Two brass half-sleeves are squeezed onto a rotating spindle to carry welding current. The squeeze comes from two M8 screws, each with a coil spring under its head, 13 mm outside and 9 mm inside, pressing with about 140 N. A copper braid is meant to carry the current between the halves. If the spring and screw touch both halves they carry some of it too, and the spring loses its temper.

Design the piece that keeps spring and screw electrically apart from the sprung half. That half has an ear 14 mm thick with a 12.2 mm hole for each screw; the spring stands on the ear's outer face. The screw may touch the other half. Brass and screw get warm in use, and graphite grease is about. Yearly need: 400.

One flanged bush separates both contacts. Its sleeve lines the hole against the screw, and its flange lies between the spring and the ear. Since the screw may touch the other half, one bush per screw breaks the path.

The sleeve is 12 mm outside with an 8.4 mm bore, which leaves 1.8 mm of wall and lets the M8 screw slide as the halves wear. It is 13.5 mm long in a 14 mm ear, so it never sticks out on the far side and holds the flange off its seat.

The flange is 15 mm across, a millimetre wider than the spring all round, and 3 mm thick. Under 140 N it presses on the ear with only about 2 MPa.

Phenolic laminate keeps its shape when warm, where a soft thermoplastic would creep and slacken the spring. At 400 a year it is turned from rod.

The part in CadQuery (millimetres):

```python
"""Spring bush. Keeps the welding current out of spring and screw; z = 0 is the sprung half's ear."""

import cadquery as cq

EAR_T = 14
SEAT_BUSH_D = 12
SEAT_BUSH_BORE = 8.4
SEAT_FLANGE_D = 15
SEAT_FLANGE_T = 3

SEAT_BUSH_IN = EAR_T - 0.5

result = (
    cq.Workplane("XY")
    .circle(SEAT_FLANGE_D / 2)
    .extrude(SEAT_FLANGE_T)
    .union(cq.Workplane("XY").circle(SEAT_BUSH_D / 2).extrude(-SEAT_BUSH_IN))
    .faces("<Z")
    .chamfer(0.5)
    .cut(
        cq.Workplane("XY", origin=(0, 0, -SEAT_BUSH_IN))
        .circle(SEAT_BUSH_BORE / 2)
        .extrude(SEAT_BUSH_IN + SEAT_FLANGE_T)
    )
)
```
